- Job: stiffen the anchor feet of a 2,000 kg electrical cabinet. Two of these stand on each of four feet.
- Datum: the line where the foot's top meets the upright outer face of the base channel.
- The foot reaches 45 mm out from the channel and is 112 mm wide and 12 mm thick. An M16 anchor stands in its middle, 22.5 mm out, and needs room for a socket.
- The channel's face rises 63 mm above the datum.
- Load: when the cabinet is levelled on shims under its feet, each foot carries 4.9 kN upward, so 2.45 kN a gusset, at worst at the foot's outer edge.
- Foundry floor, wet at times; shins and hands touch it.
- 480 a year.

The foot wants to fold up against the channel, so I put a triangle in the corner. With the load at the foot's edge the moment is 2.45 kN × 45 mm = 110 N m. A plate 8 mm thick and 60 mm high at the root has a section modulus of 4,800 mm³, so it sees 23 MPa. That is low for S235, and the shape can stay simple.

It is laser cut from plate, tumbled to take off the sharp edges, and welded to foot and channel. The 60 mm height stops 3 mm below the channel's top. The toe ends 43 mm out, which leaves 2 mm of foot for the weld. The points of the triangle are cut off, 6 mm wide at the top and 5 mm high at the toe, because a feather edge would melt away in welding.

CAD program (build123d, mm):

```python
"""Foot gusset."""

from build123d import *

FOOT_D = 45
GUSSET_T = 8


def ends(span):
    return span if isinstance(span, tuple) else (-span / 2, span / 2)


def contour(points, plane):
    """A closed outline through (u, v) or (u, v, corner radius)."""
    with BuildSketch(plane) as sketch:
        with BuildLine():
            Polyline(*[p[:2] for p in points], close=True)
        make_face()
        for u, v, r in [p for p in points if len(p) == 3]:
            fillet(sketch.vertices().sort_by_distance((u, v, 0))[0], r)
    return sketch.sketch


def prism(points, span, plane=Plane.XY, mode=Mode.ADD):
    low, high = ends(span)
    extrude(contour(points, plane.offset(low)), high - low, dir=plane.z_dir, mode=mode)


with BuildPart() as piece:
    prism([(0, 0), (0, 60), (-6, 60), (2 - FOOT_D, 5), (2 - FOOT_D, 0)], GUSSET_T, Plane.YZ)

result = piece.part
```
